- 200 a year, for a machine that works in snow and salt.
- The part fixes an upright beacon pole to a flat sheet-steel deck.
- The pole screws into an M22 × 1.5 nut, 32 mm across flats and 18 mm high, which is to sit on top of this part. Below its thread the pole has a 20 mm pilot, 4.5 mm long, to centre it.
- The deck offers two M6 nuts, 48 mm to the left and right of the pole's axis. A cable comes up through the deck on that axis.
- Load: a hand pulling the beacon with 100 N, 270 mm above the deck, in any direction.

The pull makes 27 N m at the deck. Sideways, the foot tips over one end and lifts the far screw, 110 mm away, with 245 N. The end presses on the deck with the same force, 44 mm from the nut, which bends the plate with 10.8 N m, or 62 MPa in 42 × 5 mm. Fore and aft the two screws are in line, and the foot's half width of 21 mm is the only lever: about 640 N on each M6, which it can take.

So it is a flat 5 mm plate in S235, 125 × 42 mm with round ends, laser-cut with all its holes. The nut is 37 mm over its corners, and 42 mm of width leaves room for a weld bead round it. The 20.5 mm centre hole takes the pole's pilot and lets the cable through. Plating comes after the nut is welded on, so that the weld is covered too.

CAD program (build123d, mm):

```python
"""Beacon foot."""

from build123d import *

PLATE_T = 5
SLOT_PLAY = 0.5                   # of the centre hole round the pole's pilot, on the diameter
CLEAR = {3: 3.2, 4: 4.5, 5: 5.5, 6: 6.6, 8: 9, 10: 11}
FOOT_L = 125
FOOT_BOLTS = (96, 28)
BEACON_FOOT_W = 42
POLE_PILOT = 20

with BuildPart() as foot:
    with BuildSketch():
        SlotOverall(FOOT_L, BEACON_FOOT_W)
        Circle((POLE_PILOT + SLOT_PLAY) / 2, mode=Mode.SUBTRACT)
        with GridLocations(FOOT_BOLTS[0], 1, 2, 1):
            Circle(CLEAR[6] / 2, mode=Mode.SUBTRACT)
    extrude(amount=PLATE_T)

result = foot.part
```
